Design the star-shaped body of a hand-held wire disentanglement puzzle. It carries three loose closed rings of 1.8 mm round wire, 15.5 mm bore, which must not slide off; they bar a way that leads from its middle to the outside, two at the mouth and one further in. A closed hairpin of 2 mm wire, 12 mm wide over its legs with an 8 mm slot, straddles the body on edge and must travel that whole way under finger forces of 3 N. A child may also pull the hairpin against any point of the star with 70 N. The body may measure 95 mm in any direction and weigh 20 g. It is used indoors in bare hands, must not rust or have sharp ends, and is needed 50,000 times a year at toy cost.

One 2.5 mm wire of hard-drawn low-carbon steel makes the five points, then runs on inward as a three-sided spiral. The channel between its turns is 3.2 mm at its narrowest, so the hairpin's 2 mm wire passes.

Each end curls into an eyelet of 6 mm bore, closed to 0.5 mm from its stem. This hides the cut ends and holds the rings: over the long run and an eyelet the span is 19.1 mm outside and 17.4 mm inside, against a 15.5 mm bore.

CNC bending in one plane from both ends needs no dies, and a single 4.25 mm centre-line radius serves every bend. Nickel plating follows.

The star is 83 mm at its longest and weighs 16 g. It misses the 70 N pull. With a lever of about 40 mm and a 700 MPa yield, it starts to yield at about 27 N. Wire of 3 mm would weigh 23 g and still yield at about 46 N. The pull takes 3.5 mm wire, good for about 74 N, but that weighs 32 g and needs a wider slot in the hairpin to clear a ring lying on the star. It would also narrow the channel to about 2.2 mm, too tight for the hairpin's 2 mm wire once bending errors are counted, so the spiral's turns must be set 1 mm further apart. Spring wire, yielding at about 1500 MPa, falls short too: at 2.5 mm it starts to yield at about 58 N, and a ring lying on the star already takes 7.8 mm of the 8 mm slot, which leaves too little room for thicker wire. No wire within both the weight limit and the slot takes the pull, so the lead engineer must choose before the star is made: a weight limit above 32 g and a wider slot for the 3.5 mm wire, or a slot of about 8.5 mm for 2.7 mm spring wire, good for about 72 N at 19 g. The spring wire costs more, must be baked after plating against hydrogen cracking, and flexes further, so a pull test must show that the rings stay on. The model still has the 2.5 mm wire and the closer spiral turns.

The model, in CadQuery:

```python
"""Star."""

from math import copysign, cos, radians, sin
import cadquery as cq

STAR_WIRE = 2.5
BEND_BORE = 6  # inside diameter of every eye and of the star's corners
END_GAP = 0.5  # between a curled end and its stem
STAR_R = (BEND_BORE + STAR_WIRE) / 2
POINTS = 5
FLANK = 19
TIP_BEND = 132
NOTCH_BEND = TIP_BEND - 360 / POINTS
INNER_CURL, INNER_STEM, NECK_BEND, NECK = 235, 6, 25, 2.5
APEX_BEND, SPIRAL_SIDE, SPIRAL_BASE, SPIRAL_BEND = 168, 19.5, 15.5, 102
LONG_RUN, TOP_TIP_BEND, TOP_FLANK = 42.5, 146, 18
MOUTH_FLANK, MOUTH_BEND, STEM, OUTER_CURL = 15, 71, 12, 245


def tail(curl):
    """Length of the straight end that closes an eye."""
    past = radians(abs(curl) - 180)
    return (BEND_BORE / 2 * (1 + cos(past)) - END_GAP) / sin(past)


def free_end(direction, curl, radius):
    """Start point and heading of a wire that curls round the origin and leaves it along direction."""
    heading = direction - curl
    a = radians(heading)
    along, across = -tail(curl), -copysign(radius, curl)
    return along * cos(a) - across * sin(a), along * sin(a) + across * cos(a), heading


STAR_START = free_end(90, -INNER_CURL, STAR_R)
# straight length, bend angle (positive to the left), bend radius
STAR_BENDS = [
    (tail(INNER_CURL), -INNER_CURL, STAR_R),  # inner eyelet, round the origin
    (INNER_STEM, NECK_BEND, STAR_R),
    (NECK, -APEX_BEND, STAR_R),
    (SPIRAL_SIDE, -SPIRAL_BEND, STAR_R),
    (SPIRAL_BASE, -SPIRAL_BEND, STAR_R),
    (LONG_RUN, -TOP_TIP_BEND, STAR_R),
    (TOP_FLANK, NOTCH_BEND, STAR_R),
    *[(FLANK, -TIP_BEND, STAR_R), (FLANK, NOTCH_BEND, STAR_R)] * (POINTS - 2),
    (FLANK, -TIP_BEND, STAR_R),
    (MOUTH_FLANK, MOUTH_BEND, STAR_R),
    (STEM, OUTER_CURL, STAR_R),  # outer eyelet
    (tail(OUTER_CURL), 0, 0),
]

x, y, heading = STAR_START
path = cq.Workplane("XY").moveTo(x, y)
for straight, angle, radius in STAR_BENDS:
    a = radians(heading)
    x, y = x + straight * cos(a), y + straight * sin(a)
    path = path.lineTo(x, y)
    if angle:
        r = copysign(radius, angle)
        cx, cy = x - r * sin(a), y + r * cos(a)
        middle, end = radians(heading + angle / 2), radians(heading + angle)
        x, y = cx + r * sin(end), cy - r * cos(end)
        path = path.threePointArc((cx + r * sin(middle), cy - r * cos(middle)), (x, y))
        heading += angle

start_x, start_y, start_heading = STAR_START
start_dir = (cos(radians(start_heading)), sin(radians(start_heading)), 0)
result = (
    cq.Workplane(cq.Plane(origin=(start_x, start_y, 0), xDir=(0, 0, 1), normal=start_dir))
    .circle(STAR_WIRE / 2)
    .sweep(path.wire())
)
```
